Slip clutches protect a robot's gears when its arm or supports hit something. Each has four rubbing faces, and each face needs a lining between a 41 mm steel clutch plate and either the side of a gear or a steel ring with a 28 mm bore. All are centred on the clutch's axis. Drive pins stand outside the plates, with their inner edges on a 41.5 mm circle. The hardest-pressed clutch has 8.6 kN on it and must slip at about 42 N m, in grease or oil, where a friction of 0.07 can be expected. Slips are short and rare. The robots take 360 linings a year.

Each face must pass 10.5 N m at 8.6 kN and a friction of 0.07, which asks for a mean radius of 17.5 mm. A ring from 29 to 41 mm has just that. Its outside matches the clutch plate and stays clear of the pins, and its bore keeps it wholly on the steel ring. A bore of 21 mm would bring the mean radius down to 15.5 mm and the torque to 37 N m.

The ring has 660 mm² and carries 13 MPa, which phenolic laminate bears easily, also in oil. It is cut by laser from 0.5 mm sheet, so it needs no tool. There are no holes or tabs: the disc is bonded to its clutch plate, and four of them add only 2 mm to the stack.

CAD program (OpenSCAD, mm):

```openscad
// Friction disc.

$fn = 192;

FRICTION_T = 0.5;
CLUTCH_D = 41;
FRICTION_BORE = 29;
eps = 0.01;

module rod(d, z0, z1) {
    translate([0, 0, min(z0, z1)])
        cylinder(d = d, h = abs(z1 - z0));
}

bore = FRICTION_BORE;
d = CLUTCH_D;
height = FRICTION_T;

difference() {
    rod(d, 0, height);
    rod(bore, -eps, height + eps);
}
```
